- Collects the current of three lithium cells at one end of a battery pack and leads it to a protection board.
- Datum: centre of the middle cell; x along the row toward the board, y toward the middle of the pack.
- Cells: 18.4 mm across, centres at x = -19.4, 0 and +19.4 mm, with steel ends. They are joined by spot welding. Half the strips lie on positive ends: there the pole is a cap 6.6 mm across that stands 1.2 mm above the can, and the can is negative.
- The board lies across the row's end, from x = 30.5 to 32.1. Its slot is centred at y = 3.9 and measures 9.2 x 0.4 mm.
- Current: 30 A in steady full use, 51 A for short peaks, shared by the three cells.
- Dry inside a sealed housing, with cells that may reach 60 °C.
- 8,000 a year.

Spot welding and a 0.4 mm slot call for thin strip. I use 0.3 mm steel, bought nickel-plated: it welds well to steel cells, solders to the board and costs less than pure nickel. At 8,000 a year it is laser-cut, without a press tool.

The main bar is 47.8 x 9 mm and crosses the middle of all three cell ends. On positive ends it is wider than the cap and passes 1.2 mm above the negative can, so the welds must stay on the cap: an electrode beside it would press the strip onto the can and short the cell. A hard knock in use could do the same, so each positive end must get an adhesive insulating ring round its cap, thinner than that gap, before the strip goes on. The slot lies 3.9 mm off the row, so the tab is stepped sideways by that much and keeps the full 9 mm width. It ends at x = 33.2, which leaves 1.1 mm beyond the board for solder.

The section is 2.7 mm², about 0.05 milliohm per millimetre. With 10 A joining at each cell, the strip loses about 1.1 W at 30 A and 3 W at 51 A. That is the price of steel: peaks must stay short. Pure nickel would roughly halve the loss.

The model, in FreeCAD:

```python
"""End strip."""

import FreeCAD as App
import Part
from FreeCAD import Vector

CELL_PITCH = 19.4
STRIP_T = 0.3
STRIP_W, TAB_X, TAB_OFF = 9, 33.2, 15.5  # the tab ends in the board's slot, TAB_OFF from the pack's middle, which lies at y = CELL_PITCH

reach = CELL_PITCH + STRIP_W / 2


def rounded_plate(x, y, length, width, radius):
    plate = Part.makeBox(length, width, STRIP_T, Vector(x, y, 0))
    corners = [e for e in plate.Edges if abs(e.Vertexes[0].Z - e.Vertexes[1].Z) > STRIP_T / 2]
    return plate.makeFillet(radius, corners)


strip = rounded_plate(-reach, -STRIP_W / 2, 2 * reach, STRIP_W, 2)
tab = rounded_plate(reach - STRIP_W, CELL_PITCH - TAB_OFF - STRIP_W / 2, TAB_X - reach + STRIP_W, STRIP_W, 1)

result = strip.fuse(tab).removeSplitter()
Part.show(result)
```
